A survey drone's wing is held at the rear by a joiner tube in a bonded sleeve, 13.6 mm outside, which passes through a 4 mm plywood rib at y = 560 behind the nose and z = 158 above the floor and ends 3.7 mm beyond the rib's outboard face. At 4 g the tube presses down there with up to 140 N, where less than 3 mm of wood is left between the hole and the lower skin, so this piece must reinforce the hole on that outboard face. The lower skin's inner face is at z = 148 and the upper one's at z = 185, a shelf ends at y = 541 in front, and 400 pieces are needed a year.

The strip under the hole is the whole problem, because the skin allows it no more height. If 140 N bends it as a beam 13.6 mm long, fixed at both ends, the moment is 140 x 13.6 / 8 = 238 N mm. In plywood alone that makes about 47 MPa, close to breaking.

A ring of 6061-T6 sheet, 1.21 mm thick, takes it instead. Its own strip, about 2.7 mm high, has a section modulus of 1.5 mm³ and sees some 158 MPa, against a yield point of 275. Steel would be heavier for no need.

The plate is laser-cut, 25.6 mm wide, with nearly 6 mm beside the hole and 12 above it. That gives glue area on sound wood, and it stays 6 mm clear of the shelf. Its lower edge is cut to the skin's line. The hole is 13.8 mm, so the sleeve can be bonded to it as well.

The part in FreeCAD (millimetres):

```python
"""Rear doubler, drawn flat: x runs aft from the nose (y in the aircraft), y up from the floor (z in the aircraft), and z = 0 is the middle of the sheet."""

import math
import FreeCAD as App
import Part
from FreeCAD import Vector

UP, DOWN = 1, -1
BOND = 0.12  # glue line between a skin and what lies on it
SEAM = 0.06  # half the glue line between an upper and a lower skin
ROOT = 200  # wing seam
TIP = 1010  # winglet seam
CHORD_STEPS = (0, 0, 0.08, 0.24, 0.44, 0.64, 0.84, 1, 1)
ROOT_ROW = (ROOT, 231, 702, 179, 142, (10, 27, 32, 27, 17, 7, 0.3), (5, 18, 25, 23, 17, 8, 0.3))
TIP_ROW = (TIP, 666, 913, 190, 179, (5, 13, 15, 12, 8, 3, 0.3), (3, 9, 12, 11, 8, 4, 0.3))
REAR_TUBE = dict(y=560, z=158, d=12)
SLEEVE_PLAY, SLEEVE_WALL = 0.2, 0.7
DOUBLER = 1.21
DOUBLER_RIM = 6
THICK_PLY = 4
PLAY = 0.2
BOOM_X = 428
SADDLE_HALF = 22
BOOM_RIBS = (BOOM_X - SADDLE_HALF - THICK_PLY / 2, BOOM_X + SADDLE_HALF + THICK_PLY / 2)


def blend(values, t):
    """A clamped cubic B-spline over these control values, at t from 0 to 1."""
    spans = len(values) - 3
    knot = lambda k: min(max(k - 3, 0), spans) / spans
    first = min(max(int(t * spans), 0), spans - 1)
    d = list(values[first:first + 4])
    for level in (1, 2, 3):
        for j in range(3, level - 1, -1):
            a, b = knot(first + j), knot(first + j + 4 - level)
            d[j] = d[j - 1] + (d[j] - d[j - 1]) * (t - a) / (b - a)
    return d[3]


def solve(rising, goal, low=0.0, high=1.0):
    """Where a rising function reaches its goal."""
    for _ in range(14):
        middle = (low + high) / 2
        low, high = (middle, high) if rising(middle) < goal else (low, middle)
    a, b = rising(low), rising(high)
    return low + (high - low) * min(max((goal - a) / (b - a), 0), 1)


def station(x):
    """The row of the cage at x, as one flat list without x: straight in the wing."""
    rows = [(*r[:5], *r[5], *r[6]) for r in (ROOT_ROW, TIP_ROW)]
    return [a + (b - a) * (abs(x) - ROOT) / (TIP - ROOT) for a, b in zip(*rows)][1:]


def chord_y(x, share):
    front, back = station(x)[:2]
    return front + (back - front) * share


def along(share):
    """The section's parameter at a share of the chord."""
    return solve(lambda v: blend(CHORD_STEPS, v), share)


def rise(x, v, side):
    return blend((0, *(station(x)[4:11] if side == UP else station(x)[11:]), 0), v) + SEAM


def inner(x, v, side):
    share, row = blend(CHORD_STEPS, v), station(x)
    return Vector(x, chord_y(x, share), row[2] + (row[3] - row[2]) * share + side * rise(x, v, side))


def normal(x, v, side):
    spanwise = inner(x + 0.05, v, side) - inner(x - 0.05, v, side)
    across = spanwise.cross(inner(x, v + 1e-4, side) - inner(x, v - 1e-4, side))
    return across * (side / across.Length)


def skin(x, v, side, out):
    """A point of the upper or lower skin, so far outside its inner surface."""
    return inner(x, v, side) + normal(x, v, side) * out


def over(x, y, side, out):
    """Station and parameter of the skin's point that lies over or under x, y."""
    at_x, at_y = x, y
    for _ in range(4):
        front, back = station(at_x)[:2]
        found = at_x, along((at_y - front) / (back - front))
        point = skin(*found, side, out)
        at_x, at_y = at_x + x - point.x, at_y + y - point.y
    return found


def height(x, y, side, out):
    return skin(*over(x, y, side, out), side, out).z


def web(origin, way, start, end, thick, count, room=BOND):
    """The outline of an upright plate that fills the room between the skins; its x runs from origin along way in plan, its y is z."""
    runs = [start + (end - start) * (0.3 * k / count + 0.35 * (1 - math.cos(math.pi * k / count))) for k in range(count + 1)]
    faces = lambda u: [(origin[0] + way[0] * u - way[1] * k * thick / 2, origin[1] + way[1] * u + way[0] * k * thick / 2) for k in (-1, 1)]
    top, bottom = ([Vector(u, side * min(side * height(*at, side, -room) for at in faces(u)), 0) for u in runs] for side in (UP, DOWN))
    upper, lower = Part.BSplineCurve(), Part.BSplineCurve()
    upper.interpolate(top)
    lower.interpolate(bottom[::-1])
    return Part.Face(Part.Wire([
        upper.toShape(),
        Part.LineSegment(top[-1], bottom[-1]).toShape(),
        lower.toShape(),
        Part.LineSegment(bottom[0], top[0]).toShape(),
    ]))


def sleeve_d(tube):
    return tube["d"] + SLEEVE_PLAY + 2 * SLEEVE_WALL


DOUBLER_XS = [x + (THICK_PLY + DOUBLER) / 2 for x in BOOM_RIBS]
tube = REAR_TUBE
x = DOUBLER_XS[0]

size = sleeve_d(tube) + 2 * DOUBLER_RIM
plate = Part.makeBox(size, size + DOUBLER_RIM, DOUBLER, Vector(tube["y"] - size / 2, tube["z"] - size / 2, -DOUBLER / 2))
plate = plate.makeFillet(DOUBLER_RIM, [e for e in plate.Edges if e.BoundBox.ZLength > DOUBLER / 2])

outline = web((x, 0), (0, 1), tube["y"] - size, tube["y"] + size, DOUBLER, 4)
plate = plate.common(outline.translated(Vector(0, 0, -DOUBLER)).extrude(Vector(0, 0, 2 * DOUBLER)))

hole = Part.makeCylinder(sleeve_d(tube) / 2 + PLAY / 2, 2 * DOUBLER, Vector(tube["y"], tube["z"], -DOUBLER))
plate = plate.cut(hole)

result = plate
Part.show(result)
```
